This bar trails behind the carriage of a vacuum oven's sliding door, under the chamber, and carries the block that ends the door's travel. Lengths count from the first carriage screw, heights from the deck.

- **Carriage:** two M6 screws, at 0 and 30, pass up through the bar into the carriage. The seat is at height 26 and ends at 45.
- **Stop block:** 30 × 30, hangs under the bar from 620 to 650. Two M6 screws come up through it at 628 and 642.
- **Pipe guide:** sits against the bar's side at 525, held by one M6 screw that crosses the bar horizontally.
- **Load:** a rubber buffer meets the block 29 below the deck with up to 2 kN, along the bar.
- **Room:** height 0 to 32, and up to 43 over the tail when the door is fully open and meets the buffer; width 62, with the screws 25 from one side.
- Dry, below 60 °C, with an occasional water drip. 25 a year.

The buffer pushes well below the bar, so the bar has to take bending along its whole length as well as a pull. It is a plain job for sawn S235 flat bar, drilled, tapped and zinc-plated against drips.

The section is 25 wide and 16 high. Under the seat at 26, this leaves 10 over the deck, and 6 remain above. The buffer's line lies 47 below the bar's middle: 2,000 × 47 = 94 N·m. The weakest place is a carriage screw's hole, where 18.4 of width is left. There, 94,000 / (18.4 × 16² / 6) = 120 MPa, plus 7 from the pull, against a yield of 235.

The same moment bends the tail upward. Over the 605 from the seat's end to the bar's end, with 25 × 16³ / 12 = 8,533 mm⁴, it lifts by 94,000 × 605² / (2 × 210,000 × 8,533) = 10, to height 36. That is more than the 6 above the resting bar, but the door is then fully open, and the room of 43 over the tail leaves 7.

The length of 665 starts 15 before the first screw and ends flush with the stop block. The two carriage holes and the guide's cross hole are 6.6, for clearance. The two at the tail are tapped M6, so the block's screws need no nuts in the narrow space above.

The part in build123d (millimetres):

```python
"""Tail bar. x counts from its end under the carriage, 15 before the first carriage screw; z = 0 is its middle, 18 above the deck."""

from build123d import *

X, Y, Z = Vector(1, 0, 0), Vector(0, 1, 0), Vector(0, 0, 1)
CUT = Mode.SUBTRACT
CLEAR = {3: 3.4, 4: 4.5, 5: 5.5, 6: 6.6, 8: 9, 10: 11}
STROKE = 600
TAIL = 16
TAIL_W = 25
TAIL_X = 950
BUFFER_X = 985
STOP_L = 30
GUIDE_X = 1490
STOP_X = BUFFER_X + STROKE
TAIL_SCREWS = (15, 45)
STOP_SCREWS = (8, 22)


def at(origin, up=Z, along=None):
    """A place: the piece's z points along up, and its x along along."""
    return Location(Plane(origin, x_dir=along or (Y if abs(up.X) > 0.9 else X), z_dir=up))


def block(xs, ys, zs, mode=Mode.ADD):
    with Locations((min(xs), min(ys), min(zs))):
        Box(*(max(s) - min(s) for s in (xs, ys, zs)), align=Align.MIN, mode=mode)


def span(size):
    return -size / 2, size / 2


def drill(d, starts, way, depth):
    with Locations(*[at(start, way) for start in starts]):
        Cylinder(d / 2, depth, align=(Align.CENTER, Align.CENTER, Align.MIN), mode=CUT)


with BuildPart() as piece:
    block((0, STOP_X + STOP_L - TAIL_X), span(TAIL_W), span(TAIL))
    drill(CLEAR[6], [(x, 0, TAIL / 2) for x in TAIL_SCREWS], -Z, TAIL)
    drill(6, [(STOP_X + x - TAIL_X, 0, TAIL / 2) for x in STOP_SCREWS], -Z, TAIL)
    drill(CLEAR[6], [(GUIDE_X - TAIL_X, TAIL_W / 2, 0)], -Y, TAIL_W)

result = piece.part
```
